A small relief valve on an oil tank has a loose disc held down by a spring. Design the piece above them that guides the disc, backs the spring and limits the lift.

- Datum z = 0: the floor of a recess in the valve's head, 37 across and 1.5 deep. Below it the bore is 34. A flat screwed cap closes the recess at z = 1.5.
- The disc is 33 across. Shut, its top is at z = -13.1; its 5.8 stem rises to z = -4.1. It must lift 5 and no more.
- Spring: 13 outside, 11 inside, free length 16.8; it must press from z = 0. Force 5.4 N shut, 12.6 N open.
- Vents open sideways below z = -11.5 and must stay clear.
- Oil mist and damp air. It may sit for years, then must move.
- 500 a year.

After years at rest the stem must still slide, so the guide is brass, which doesn't rust onto it. Everything that has to be concentric is turned in one chucking.

A central boss does two jobs. Its 6 mm reamed bore gives the 5.8 stem 0.2 of play, and its lower end at z = -8.1 stops the disc after exactly 5. At 10 across it also centres the spring.

A 1.5 flange fills the recess, so the cap holds it down. Under it a skirt, 33.9 across in the 34 bore, centres the guide. The skirt is 7 deep: it is already 3 in the bore when the spring is first touched, so the guide can't tip while it is pressed down. Its edge has a 1 mm lead-in.

The spring's room between boss and skirt is milled out to 28. The skirt ends at z = -7, clear of the raised disc and the vents.

CAD program (OpenSCAD, mm):

```openscad
// Relief guide. Its skirt centres it in the head, and the cap keeps its flange down; its boss guides the relief disc and limits its lift.

$fn = 96;

EDGE = 0.5;
LEAD_IN = 1;
// on the diameter: of the skirt in its bore, and of the flange in its recess
SLIDE_PLAY = 0.1;
LOOSE_PLAY = 0.5;
BASE_H = 80;
PAN_H = 155;
COLLAR_H = 55;
RIM_T = 8;
FIN_H = 700;
SEAM_ROOM = 5;
POST_Z = BASE_H + PAN_H;
POST_H = FIN_H + 2 * SEAM_ROOM;
COLLAR_Z = POST_Z + POST_H;
RIM_Z = COLLAR_Z + COLLAR_H;
GASKET_Z = RIM_Z + RIM_T;
COVER_T = 6;
STOP_T = 6;
UNDER_Z = GASKET_Z + STOP_T;
COVER_Z = UNDER_Z + COVER_T;
SOCKET_H = 19;
GAUGE_SEAL_GAP = 2.5;
GAUGE_FOOT_H = 19;
GAUGE_TUBE_SEAT = 3;
GAUGE_TUBE_L = 228;
GAUGE_HEAD_H = 5;
GAUGE_VENT_H = 5;
GAUGE_CAP_H = 15;
GAUGE_CAP_T = 2;
GAUGE_FOOT_Z = COVER_Z + SOCKET_H + GAUGE_SEAL_GAP;
GAUGE_TUBE_Z = GAUGE_FOOT_Z + GAUGE_FOOT_H - GAUGE_TUBE_SEAT;
GAUGE_HEAD_Z = GAUGE_TUBE_Z + GAUGE_TUBE_L;
GAUGE_CAP_Z = GAUGE_HEAD_Z + GAUGE_HEAD_H + GAUGE_VENT_H;
GAUGE_ROOF_Z = GAUGE_CAP_Z + GAUGE_CAP_H - GAUGE_CAP_T;
RELIEF_LIFT = 5;
RELIEF_T = 2.5;
RELIEF_ROOM = 34;
RELIEF_STEM = 6;
RELIEF_GUIDE_D = 37;
RELIEF_GUIDE_T = 1.5;
RELIEF_BOSS_D = 10;
RELIEF_SKIRT_BORE = 28;
RELIEF_SKIRT_H = 7;  // the guide's skirt enters the head before the spring is touched
RELIEF_SEAL_GAP = 0.9;
RELIEF_SEAT_Z = GAUGE_HEAD_Z + GAUGE_HEAD_H;
RELIEF_Z = RELIEF_SEAT_Z + RELIEF_SEAL_GAP;
RELIEF_GUIDE_Z = GAUGE_ROOF_Z - RELIEF_GUIDE_T;


// A round piece from its half section (r, z).
module turned(points) {
    rotate_extrude() polygon(points);
}


module relief_guide() {
    r = (RELIEF_GUIDE_D - LOOSE_PLAY) / 2;
    bore = RELIEF_STEM / 2;
    boss = RELIEF_Z + RELIEF_T + RELIEF_LIFT - RELIEF_GUIDE_Z;
    hub = RELIEF_BOSS_D / 2;
    pilot = (RELIEF_ROOM - SLIDE_PLAY) / 2;
    skirt = [
        [hub, 0],
        [RELIEF_SKIRT_BORE / 2, 0],
        [RELIEF_SKIRT_BORE / 2, -RELIEF_SKIRT_H],
    ];
    rim = [
        [pilot - LEAD_IN, -RELIEF_SKIRT_H],
        [pilot, LEAD_IN - RELIEF_SKIRT_H],
        [pilot, 0],
        [r, 0],
        [r, RELIEF_GUIDE_T],
    ];
    turned(concat(
        [[bore, boss], [hub - EDGE, boss], [hub, -RELIEF_SKIRT_H]],
        skirt,
        rim,
        [[bore, RELIEF_GUIDE_T]]
    ));
}


relief_guide();
```
